- Four of these hold an air cylinder together and onto a steel block.
- Datum: the block's face. Each hole there is tapped M8 to a depth of 10 mm.
- The caps and barrel between have 8.5 mm passages. The nut's seat on the far cap is 189 mm from the datum.
- Nut: M8 dome nut, with 9.6 mm of depth inside.
- Load: air at 6 bar on a 50 mm bore, shared by four, on top of the tightening that keeps the seals' joints closed.
- Weld shop air, sometimes damp.
- 6,000 a year.

Air pushes the far cap off with 1,963 mm² x 0.6 MPa = 1,180 N, or 295 N for each rod. On an M8 thread's 36.6 mm² that is 8 MPa, so tightening governs and plain C45 is ample.

The length has to fill both threads without touching bottom in either. I take 8 mm in the block, one diameter, which stays 2 mm short of the end of the thread. I take 8 mm in the dome nut, which leaves 1.6 mm. With the 189 mm between, that makes 205 mm.

The rod is cut from drawn 8 mm stock, so its shank needs no machining and passes the 8.5 mm holes freely. Both ends are chamfered 0.6 mm to start the threads, and the rod is zinc plated against damp.

The model, in CadQuery:

```python
"""Tie rod, along z from its end in the block; the block's face is at z = 8."""

import cadquery as cq

TIE_D = 8
TIE_IN = 8
BARREL_L = 128
CAP_L = 37
CAP_CORNER = 24
TIE_EDGE = 0.6
TIE_OUT = 8  # inside the dome nut
REAR_X = CAP_L + BARREL_L
TIE_L = TIE_IN + REAR_X + CAP_CORNER + TIE_OUT

result = (
    cq.Workplane("XY")
    .circle(TIE_D / 2)
    .extrude(TIE_L)
    .edges("%CIRCLE")
    .chamfer(TIE_EDGE)
)
```
